You are designing the upper half of a toy robot's head. Datum: the ear axis; x sideways, y rearward, z up (mm).

The lower half meets it at z 0, over x ±39 and y -21.5 to 46.5, with ear pads of radius 12.3 out to x 39.6. Its screw posts, for 2.6 screws, rise to z 4 at (±12, 37.5). It can carry half of each ear joint.

Each ear carries an antenna, bored 11.8 from x 39.8 to 44.2 and 10.8 on to 45.8. Outside that comes the visor's 8.6 eye, up to x 50.05. Both have notches every 20°, to radius 6.45 and 4.8. Hold the antenna with 0.01 N m and the visor with 0.1. Ribs in the antenna, at -30° and 91° from the rear, must stop after 30° and 70°.

The face plate fills the front: ±29.6 wide, its top at z 8.5 in the middle. The toy must survive an 850 mm drop. 100,000 a year.

The ear pins settle the parting. With the seam flat through the ear axis, each half carries one prong of each pin, and both halves draw straight.

The shell is ABS, 1.5 thick and domed to 27.4, with a crest that stands 2.3 proud of the dome.

Each prong springs on a tapered stem, 2.6 thick at the pad and 1.5 at its end, inside the antenna's bore. It closes to let the visor's eye pass, and its barb then holds the eye. A tooth on this half's prong clicks in the eye's notches.

The antenna needs a tenth of that torque, and a spring of its own. Slots of 1 mm cut a finger free in the pad, 1.2 thick and 8.1 long, which carries a tooth. A stiff cheek to the rear, with those of the lower half, carries the antenna at 11.6 across.

A lug 3 high, at radius 7.8 to 10.2, stands between the antenna's ribs. Two tubes take the screws down to the posts, and ribs brace the pins' roots.

CAD program (CadQuery, mm):

```python
"""Head top."""

import math
import cadquery as cq

WALL, THIN = 1.5, 1.5  # walls of the shells and of small pieces
DRAFT, CORE_DRAFT = 1.0, 0.6
PLAY = 0.25  # running fits, on the diameter
CLEAR_D = 2.9
WELL_D = 5.6
WELL_WALL = 1.3
BIG_SLOT = 2
NOTCH_FLANK = 45
NOTCH_PLAY = 0.03
LEAD_IN = 0.3
RIB_DRAFT = 0.5
HEAD_FRONT, HEAD_REAR, HEAD_HALF, HEAD_WALL = -21.5, 46.5, 39, 1.5
CROWN = (27.4, 19, (2.15, 4.6, 2.9))  # height, y of the apex, fullness to the front, rear and side
CREST_RISE, CREST_EDGE = 2.3, 1.1
CREST = [(0, -11.2), (12, -10.4), (21, -8), (25.8, -2), (25.4, 7), (19.9, 19), (12.6, 29), (0, 35)]
CREST_HOLLOW = [(0, -6.4), (8.5, -5.6), (14, -0.5), (13.2, 9), (9.4, 20), (6, 31), (0, 41)]
EAR_R, EAR_X, EAR_BARB_X, EAR_TIP_X = 12.3, 39.6, 50.2, 54.2
HEAD_SCREWS, HEAD_SCREW_Z = [(12, 37.5), (-12, 37.5)], 4
EAR_LUG, EAR_LUG_W, EAR_LUG_H = (7.8, 10.2), 3, 2.4  # radii, width and height of the antennas' stop
EAR_ROOT_D, EAR_ROOT_X, EAR_CHEEK_Y = 11.6, 43.8, 4.3
EAR_FINGER_Y, EAR_FINGER_Z, EAR_SLOT = (-5.7, -4.5), (0.2, 8.3), 1  # cut free in the pad, under the antenna's hub; it holds 0.01 N m
ANTENNA_NOTCH_R, ANTENNA_CLICK_AT = 6.45, 168
EAR_PIN_D, EAR_BARB = 8.6, 0.35
EAR_STEM_HALF, EAR_STEM_Z, EAR_STEM_T, EAR_STEM_X = 3, 2.4, (2.6, 1.5), 45.6  # each prong springs on a tapered stem inside the antenna's hub
VISOR_NOTCH_R, VISOR_TOOTH_L = 4.8, 1.6  # the upper prongs hold 0.1 N m
MASK = [(0, -8.8, 3.5), (8.5, -16.6, 7), (17, -19.2, 9), (29.2, -13, 10), (29.6, 3.4, 5.5), (17, 7.5, 20), (0, 8.7, 80), (-17, 7.5, 20), (-29.6, 3.4, 5.5), (-29.2, -13, 10), (-17, -19.2, 9), (-8.5, -16.6, 7)]


def tan(degrees):
    return math.tan(math.radians(degrees))


def polar(r, degrees):
    return r * math.cos(math.radians(degrees)), r * math.sin(math.radians(degrees))


def outline(workplane, corners, inset=0.0):
    """A closed outline through corners (x, y) or (x, y, radius), moved inward by inset if it runs counterclockwise."""
    points = [cq.Vector(c[0], c[1]) for c in corners]
    runs = []
    for k, (point, corner) in enumerate(zip(points, corners)):
        come = (point - points[k - 1]).normalized()
        go = (points[(k + 1) % len(points)] - point).normalized()
        turn = math.atan2(come.cross(go).z, come.dot(go))
        inward = cq.Vector(-come.y - go.y, come.x + go.x).normalized()
        point = point + inward * (inset / math.cos(turn / 2))
        radius = max(corner[2] - math.copysign(1, turn) * inset, 0.2) if len(corner) > 2 else 0
        reach = radius * abs(math.tan(turn / 2))
        middle = point + inward * math.copysign(radius / math.cos(turn / 2) - radius, turn)
        runs.append((point - come * reach, middle, point + go * reach, radius))
    sketch = workplane.moveTo(runs[0][0].x, runs[0][0].y)
    for k, (start, middle, end, radius) in enumerate(runs):
        if k:
            sketch = sketch.lineTo(start.x, start.y)
        if radius:
            sketch = sketch.threePointArc((middle.x, middle.y), (end.x, end.y))
    return sketch.close()


def both_sides(half):
    """Corners of a symmetric outline from those of its right half."""
    return half + [(-x, y) for x, y in half[::-1] if x]


def smooth(points):
    """A closed spline, evenly parametrized."""
    return cq.Wire.assembleEdges([cq.Edge.makeSpline([cq.Vector(*p) for p in points], periodic=True, parameters=list(range(len(points) + 1)))])


def block(x0, x1, y0, y1, z0, z1):
    return cq.Workplane("XY").box(x1 - x0, y1 - y0, z1 - z0, centered=False).translate((x0, y0, z0))


def prism(x0, x1, y0, y1, z0, z1, draft=DRAFT):
    """The rectangle at z0, extruded to z1 and narrowing on its way."""
    width, depth, inset = x1 - x0, y1 - y0, (z1 - z0) * tan(draft)
    return (
        cq.Workplane("XY", origin=((x0 + x1) / 2, (y0 + y1) / 2, z0))
        .rect(width, depth)
        .workplane(offset=z1 - z0)
        .rect(width - 2 * inset, depth - 2 * inset)
        .loft(ruled=True)
    )


def tooth(r, depth, angle, x0, x1):
    """What lies in a V notch along x at that angle, with a rounded point."""
    r, half = r + math.copysign(NOTCH_PLAY, depth), abs(depth) * tan(NOTCH_FLANK)
    corners = [(r, 0, 0.25), (r + depth, half), (r + depth, -half)]
    return outline(cq.Workplane("YZ", origin=(x0, 0, 0)), corners).extrude(x1 - x0).rotate((0, 0, 0), (1, 0, 0), angle)


def dome(inset):
    """Half the head: plan sections that shrink toward the apex."""
    (height, apex, fullness), wires = CROWN, []
    for k in range(12):
        rise = math.sin(math.radians(8 * k - 1.5 * (k == 11))) if k else -inset / 40
        z = (height - inset) * rise
        shrink = [(1 - max(rise, 0) ** n) ** (1 / n) for n in fullness]
        lean = inset + z * tan(1.5)
        front, rear = apex + (HEAD_FRONT + lean - apex) * shrink[0], apex + (HEAD_REAR - lean - apex) * shrink[1]
        half, widest = (HEAD_HALF - lean) * shrink[2], front + (rear - front) / 3
        points = []
        for a in range(0, 360, 15):
            s, c = polar(1, a)
            depth, n = (rear - widest, 2.3) if s > 0 else (front - widest, 3)
            r = (abs(c) ** n + abs(s) ** n) ** (-1 / n)
            points.append((half * r * c, widest + depth * r * abs(s), z))
        wires.append(smooth(points))
    return cq.Workplane(obj=cq.Solid.makeLoft(wires))


def crown_form(inset):
    """The dome with half a round pad on each side."""
    pad = cq.Workplane("YZ", origin=(26, 0, 0)).circle(EAR_R - inset).extrude(EAR_X + 1 - 26)
    flank = [(EAR_X - inset, -inset / 2), (EAR_X - inset - 20 * tan(CORE_DRAFT), 20)]
    pad = pad.intersect(cq.Workplane("XZ").polyline(both_sides(flank)).close().extrude(20, both=True))
    return dome(inset).union(pad.mirror("YZ", union=True))


def oval(half, z0, z1, grow):
    """A wall through a smooth symmetric outline, which is so much larger at z1."""
    points = [cq.Vector(*p) for p in both_sides(half)]
    middle = cq.Vector(0, (half[0][1] + half[-1][1]) / 2)
    wires = []
    for z, by in ((z0, -grow / 2), (z1, grow / 2)):
        spread = [p + (p - middle).normalized() * by for p in points]
        wires.append(smooth([(p.x, p.y, z) for p in spread]))
    return cq.Workplane(obj=cq.Solid.makeLoft(wires, True))


def ear_pin():
    """The upper prong of a split pin; its tooth clicks in the visor's eye.
    The antenna turns on stiff cheeks beside the stems, and clicks on one which stands on the pad's finger."""
    # The nose is the shank's round, set off upward, so it passes the eye once the prong has closed by the catch.
    r, barb, tip = (EAR_PIN_D - PLAY) / 2, EAR_BARB_X, EAR_TIP_X
    taper = (barb - EAR_STEM_X) * tan(CORE_DRAFT)
    shank = (
        cq.Workplane("XY")
        .polyline([(EAR_STEM_X, 0), (EAR_STEM_X, r + taper), (barb, r), (barb, 0)])
        .close()
        .revolve(360, (0, 0, 0), (1, 0, 0))
    )
    profile = [(barb, 0), (barb, r - 0.04), (barb + 0.7, r - 0.04), ((barb + 2 * tip) / 3, r - 1.2, EAR_PIN_D / 2), (tip, BIG_SLOT / 2 + 0.25), (tip, 0)]
    nose = outline(cq.Workplane("XY"), profile).revolve(360, (0, 0, 0), (1, 0, 0)).translate((0, 0, PLAY / 2 + EAR_BARB))
    prong = shank.union(nose).intersect(block(EAR_STEM_X - 1, tip + 1, -EAR_PIN_D, EAR_PIN_D, BIG_SLOT / 2, EAR_PIN_D))

    thick, thin = EAR_STEM_T
    view = [(EAR_X - 0.6, 0), (EAR_STEM_X + 0.3, 0), (EAR_STEM_X + 0.3, thin), (EAR_X - 0.6, thick)]
    stem = cq.Workplane("XZ").polyline([(x, EAR_STEM_Z + t) for x, t in view]).close().extrude(EAR_STEM_HALF, both=True)

    taper = (EAR_ROOT_X - EAR_X) * tan(CORE_DRAFT)
    root = (
        cq.Workplane("XY")
        .polyline([(EAR_X - 0.6, 0), (EAR_X - 0.6, EAR_ROOT_D / 2 + taper), (EAR_ROOT_X - LEAD_IN, EAR_ROOT_D / 2), (EAR_ROOT_X, EAR_ROOT_D / 2 - LEAD_IN), (EAR_ROOT_X, 0)])
        .close()
        .revolve(360, (0, 0, 0), (1, 0, 0))
    )
    rear = root.intersect(prism(0, 60, EAR_CHEEK_Y, 9, 0, 9))
    front = root.intersect(block(0, 60, *EAR_FINGER_Y, EAR_FINGER_Z[0], 2.6))
    front = front.union(tooth(ANTENNA_NOTCH_R, -0.95, ANTENNA_CLICK_AT, EAR_X + 2, EAR_ROOT_X - LEAD_IN))
    visor_tooth = tooth(VISOR_NOTCH_R, -0.8, 90, barb - VISOR_TOOTH_L, barb)
    return prong.union(stem).union(visor_tooth).union(rear).union(front)


def ear_slots():
    """They cut a finger free in each pad."""
    (front, rear), (tip, root), wall = EAR_FINGER_Y, EAR_FINGER_Z, (EAR_X - HEAD_WALL - 1, EAR_X + 1)
    slots = block(*wall, front - 0.1, rear + 0.1, -1, tip)
    for y in (front - EAR_SLOT, rear):
        slots = slots.union(prism(*wall, y, y + EAR_SLOT, 0, root, RIB_DRAFT))
    return slots.mirror("YZ", union=True)


def ear_ribs():
    """They brace the pins' roots against the dome."""
    front, rear = (prism(EAR_X - 6, EAR_X, y - 0.5, y + 0.5, 0.3, 26, -0.5) for y in (-1.8, 1.8))
    return front.union(rear).mirror("YZ", union=True)


def boss(at, top, root, d):
    return cq.Workplane(obj=cq.Solid.makeCone(d / 2, d / 2 + (root - top) * tan(CORE_DRAFT), root - top, cq.Vector(*at, top), cq.Vector(0, 0, 1)))


def well(at, floor, mouth, d=WELL_D, through=WALL + 1):
    """The hollow that takes a screw's head, and the hole for its shank."""
    profile = [(0, floor - through), (CLEAR_D / 2, floor - through), (CLEAR_D / 2, floor), (d / 2, floor), (d / 2 + (mouth - floor) * tan(CORE_DRAFT), mouth), (0, mouth)]
    return cq.Workplane("XZ", origin=(*at, 0)).polyline(profile).close().revolve(360, (0, 0, 0), (0, 1, 0))


crest = dome(-CREST_RISE).intersect(oval(CREST, 10, 34, -3)).cut(oval(CREST_HOLLOW, 9, 38, 3))
crest = crest.edges().filter(lambda e: e.Length() > 20 and e.BoundingBox().zmin > 12).fillet(CREST_EDGE)

cavity = crown_form(HEAD_WALL)
for at in HEAD_SCREWS:
    cavity = cavity.cut(boss(at, HEAD_SCREW_Z, 32, WELL_D + 2 * WELL_WALL))
cavity = cavity.cut(ear_ribs())

lug = prism(EAR_X - 0.6, EAR_X + EAR_LUG_H, *EAR_LUG, 0, EAR_LUG_W)
mask_opening = outline(cq.Workplane("XZ", origin=(0, -12, 0)), MASK, -0.15).extrude(18)

top = crown_form(0).union(crest).cut(cavity).cut(ear_slots())
top = top.union(ear_pin().union(lug).mirror("YZ", union=True))
top = top.cut(mask_opening)
for at in HEAD_SCREWS:
    top = top.cut(well(at, HEAD_SCREW_Z + THIN, 32))

result = top
```
